- Closes the rear of a lock cylinder in a fire monitor's body and guides the stem that shows whether the lock is under pressure.
- Datum: the plug's outer face, held by a 35 mm bore circlip.
- Inwards from there, the housing is 35 mm across for 2 mm, then 32.5 mm. A lead-in at 30 degrees to the axis, 0.9 mm long, opens the mouth of the narrower bore to 33.5 mm.
- A 22 mm piston rests against the plug 11.4 mm in. Its 7.9 mm stem slides 10 mm through the plug.
- The piston runs in the 22 mm bore of a hollow lock pin, which fills the housing. The pin's rear end stands 15.4 mm in, and comes back to 7.4 mm when the lock is released by hand.
- Water enters the cylinder by a 5 mm side hole centred 14.4 mm in, and must reach the piston's rear face while it rests.
- Seal both cylinder and stem at 20 bar. The seals must survive being pushed in past the circlip's groove.
- Wet outdoors, gritty water. 1,000 a year.

At 20 bar the water pushes on the ring between the 32.5 mm bore and the stem, 780 mm², so the circlip holds 1.56 kN. The plug is turned from 6061 bar and hard anodised against wet and the sliding stem.

A 34.8 mm flange, 1.9 mm thick, sits in the wider mouth. The outer O-ring lies behind it on a 32.3 mm spigot. This step lets the ring pass the 35 mm mouth and the circlip's groove without touching them, and it is squeezed only in the 32.5 mm bore.

The spigot ends at 7.2 mm, 0.2 mm short of the lock pin when that is drawn back. From there an 18 mm boss runs on to 11.4 mm as the piston's stop, and the pin's 22 mm bore passes over it with 2 mm to spare all round. Being narrower than the piston, it leaves 2 mm of the rim open to the water all round, so the pressure can start the piston moving. The boss also gives length for the stem's O-ring, in a groove inside the 8 mm bore, with 3.4 mm of wall around it.

The model, in FreeCAD:

```python
"""Indicator plug. It seals behind a step, so that its O-ring passes the circlip's groove untouched."""

import FreeCAD as App
import Part
from FreeCAD import Vector

PLAY = 0.1
COAT_PLAY = 0.2
GLAND = {1.6: (1.42, 2.2), 2: (1.6, 2.7), 2.5: (2, 3.4)}  # O-ring cord: its groove's depth and width
LOCK_BORE = 32.5
CLIP_BORE = 35
PLUG_FLANGE = 2
PLUG_SPIGOT = 7.2
PLUG_BOSS = 11.4
PLUG_SEAL = 4.7
STEM_RING = 8
STEM_D = 8


def groove(d0, d1, z, width):
    base = Vector(0, 0, z - width / 2)
    return Part.makeCylinder(d1 / 2, width, base).cut(Part.makeCylinder(d0 / 2, width, base))


def gland(bore, z, cord=2.5):
    """An O-ring's groove in a shaft that runs in this bore."""
    depth, width = GLAND[cord]
    return groove(bore - 2 * depth, bore + 1, z, width)


r, spigot, flange = (CLIP_BORE - COAT_PLAY) / 2, (LOCK_BORE - COAT_PLAY) / 2, PLUG_FLANGE - PLAY
boss = 9
edge = 0.2

# Half section: radius and height
profile = [
    (STEM_D / 2, 0),
    (r - edge, 0),
    (r, edge),
    (r, flange - edge),
    (r - edge, flange),
    (spigot, flange),
    (spigot, PLUG_SPIGOT - edge),
    (spigot - edge, PLUG_SPIGOT),
    (boss, PLUG_SPIGOT),
    (boss, PLUG_BOSS - edge),
    (boss - edge, PLUG_BOSS),
    (STEM_D / 2, PLUG_BOSS),
]
points = [Vector(x, 0, z) for x, z in profile]
section = Part.Face(Part.makePolygon(points + points[:1]))

plug = section.revolve(Vector(0, 0, 0), Vector(0, 0, 1), 360)
plug = plug.cut(gland(LOCK_BORE, PLUG_SEAL, 2))
plug = plug.cut(groove(STEM_D - 1, STEM_D + 2 * GLAND[2][0], STEM_RING, GLAND[2][1]))

result = plug
Part.show(result)
```
